- Insulates the underside of a power circuit board from the earthed steel tray below it.
- Datum: the board's middle. The board is 270 x 340, with the long side along y.
- The tray carries the board on round dimples, 5 high, 12 across on top and 22 at the foot. Six stand at x = 0 and ±130, y = ±165; two more at x = -105 and -35, y = -40.
- Soldered pins reach 1 below the board, so their tips stand 4 over the steel. Mains voltage needs 5.5 of clearance in air, and the board also carries 800 V DC.
- The part lies flat on the tray and must not lift in the fans' air.
- Flame-retardant, for a warm module.
- 4800 a year, six to a charger.

The pins miss the required clearance: 4 mm of air where 5.5 is asked. Taller dimples would cost height in the module, so solid insulation goes between. A flame-retardant polycarbonate film 0.5 thick does it and still leaves 3.5 under the pin tips.

The film has the board's own outline, 270 x 340, so every pin has film beneath it. The dimples pass through holes of 24, which is 1 mm of play round their 22 mm feet. The six at the edges break out of the outline as open notches; only the two inner ones are full holes. Bare steel shows in that narrow ring, so no live pin may stand close to a dimple.

It is glued down, so the air can't lift it. At 4800 a year a steel-rule die pays for itself: it cuts outline, notches and holes in one stroke.

The part in build123d (millimetres):

```python
"""Module liner. Insulates the solder side of a board from the case; only that board's dimples pass through it.

y runs from the tray's front edge, so the board's middle lies at (0, 225); z = 0 on the tray's upper face.
"""

from build123d import *

BOTH = (-1, 1)  # front, rear
LINER_T = 0.5
DIMPLE = (12, 5)
PACK_SCREWS = [(-35, 0), (35, 0)]
POWER_BOARD = (270, 340, 3)
POWER_BOARD_Y = 225
RECTIFIER_PACKS = [(-70, -40)]


def plan(z=0):
    """Sketch plane (x, y), facing up."""
    return Plane.XY.offset(z)


def about(centre, points):
    return [(centre[0] + u, centre[1] + v) for u, v in points]


def round_each(centres, points, shift=0):
    return [p for u, v in centres for p in about((u, v + shift), points)]


def oblong(on, w, h, r=0, at=((0, 0),)):
    with BuildSketch(on) as sketch:
        with Locations(*at):
            if 2 * r == w == h:
                Circle(w / 2)
            elif 2 * r >= min(w, h):
                SlotOverall(max(w, h), min(w, h), rotation=90 * (h > w))
            elif r:
                RectangleRounded(w, h, r)
            else:
                Rectangle(w, h)
    return sketch.sketch


def circles(on, d, at=((0, 0),)):
    with BuildSketch(on) as sketch:
        with Locations(*at):
            Circle(d / 2)
    return sketch.sketch


def slab(on, w, h, t, r=0, at=((0, 0),)):
    extrude(oblong(on, w, h, r, at), t)


def holes(on, d, depth, at=((0, 0),)):
    extrude(circles(on, d, at), depth, mode=Mode.SUBTRACT)


def board_holes(w, h, screws):
    return [((k / (screws - 1) - 0.5) * (w - 10), s * (h / 2 - 5)) for k in range(screws) for s in BOTH]


DIMPLE_ROOM = DIMPLE[0] + 2 * DIMPLE[1] + 2
POWER_FIX = about((0, POWER_BOARD_Y), board_holes(*POWER_BOARD))
packs = RECTIFIER_PACKS

with BuildPart() as part:
    slab(plan(), *POWER_BOARD[:2], LINER_T, at=[(0, POWER_BOARD_Y)])
    holes(plan(), DIMPLE_ROOM, LINER_T, POWER_FIX + round_each(packs, PACK_SCREWS, POWER_BOARD_Y))

result = part.part
```
